- A beam that carries a vehicle's two front casters and tilts on a central fore-and-aft pin, so both stay on an uneven floor.
- Datum: the middle of the pin's axis; x sideways, y back, z up.
- Pin 10 across, held in fixed cheeks whose inner faces are 134 apart. Bought plain bushes: 12 outside, flange 1 thick.
- Casters: plate tops at z 15, centres at x ±115, M6 on a 56 square; trail 25.
- Fixed ceiling at z 23, with an opening 76 square above each caster. The beam's ends should meet it at about 1.9 degrees of tilt.
- Screw ends hang from the ceiling to z 20 at x ±55, y -14 and x ±60, y -46. A cable rises at x 60, y 42.
- A tag reader hangs below: M5 on a 64 square, centred at y -15, top at z -7.
- Up to 330 N a caster in hard braking. Dry floors; 200 a year.

Both casters and the reader need a flat top to hang from, and the pin needs two cheeks far apart. A channel, open downward, gives both from one blank. It is 3 mm S235, laser-cut, folded and zinc plated.

It is 131 wide: with two 1 mm bush flanges that leaves 0.5 mm a side between the cheeks. The bush seats are reamed in line after folding, because bending moves the holes.

The top lies at z 18, and at 310 long its ends rise the last 5 mm at 1.85 degrees. At x 60 the top would then come within 0.1 mm of the hanging screws, so two windows, 24 x 106, clear them and pass the cable.

With a caster swung outward the moment is 330 x 140 = 46 Nm. The 29 mm flanges alone, less the bush hole, see about 80 MPa from it. Press-in nuts and standoffs let everything be screwed on from below.

The part in build123d (millimetres):

```python
"""Rocker. Here z = 0 is the top face, 18 above the pin's axis."""

from build123d import *

SIDES = (1, -1)  # left, right
CLINCH = {3: (4.2, 6.3, 1.5), 4: (5.4, 7.9, 2), 5: (6.4, 8.7, 2), 6: (8.7, 11, 4)}  # hole, body, high
STANDOFF = {3: 4.2, 5: 7.1}
WIDTH = 410
PLATE = 3
BEND_R = 2
HALF = WIDTH / 2
FLANGE = 22
FRONT_CASTER = dict(high=83, wheel=65, wide=25, trail=25, plate=72, thick=3, holes=56, screw=6, race=46)
CASTER_X = 115
BUSH, BUSH_FLANGE, END_PLAY = (10.05, 12, 5), (18, 1), 0.5
BRIDGE = (2 * (HALF - FLANGE), 140)
ROCKER = (310, BRIDGE[1] - 2 * (PLATE + END_PLAY + BUSH_FLANGE[1]), 29)
ROCKER_TOP, ROCKER_PIN_Z, ROCKER_WINDOW, ROCKER_WINDOW_X = FRONT_CASTER["high"] + PLATE, 68, (24, 106), 60
READER_Y = -15
READER_SCREWS = 64


def square(pitch, other=None):
    """The four corners of a hole pattern."""
    return [(i * pitch / 2, j * (other or pitch) / 2) for i in SIDES for j in SIDES]


def folded(points, thick, radius=BEND_R):
    """The section of a bent sheet, from the corners of its middle line and the inside radius."""
    with BuildSketch() as section:
        with BuildLine():
            FilletPolyline(*points, radius=radius + thick / 2)
        trace(line_width=thick)
    return section.sketch


def circles(points, d):
    """A sketch of like holes."""
    with BuildSketch() as holes:
        with Locations(*points):
            Circle(d / 2)
    return holes.sketch


def channel(wide, high):
    """The section of a folded channel of plate, open downward, with its back on y = 0."""
    leg = (wide - PLATE) / 2
    return folded([(-leg, -high), (-leg, -PLATE / 2), (leg, -PLATE / 2), (leg, -high)], PLATE, PLATE)


CASTER_SCREWS = [(side * CASTER_X + x, y) for side in SIDES for x, y in square(FRONT_CASTER["holes"])]
READER_POSTS = [(x, READER_Y + y) for x, y in square(READER_SCREWS)]

with BuildPart() as rocker:
    extrude(Plane.YZ * channel(*ROCKER[1:]), ROCKER[0] / 2, both=True)
    with BuildSketch():
        add(circles(CASTER_SCREWS, CLINCH[6][0]))
        add(circles(READER_POSTS, STANDOFF[5]))
        with GridLocations(2 * ROCKER_WINDOW_X, 0, 2, 1):
            RectangleRounded(*ROCKER_WINDOW, 4)
    extrude(amount=-PLATE, mode=Mode.SUBTRACT)
    extrude(Plane.XZ * circles([(0, ROCKER_PIN_Z - ROCKER_TOP)], BUSH[1]), ROCKER[1], both=True, mode=Mode.SUBTRACT)

result = rocker.part
```
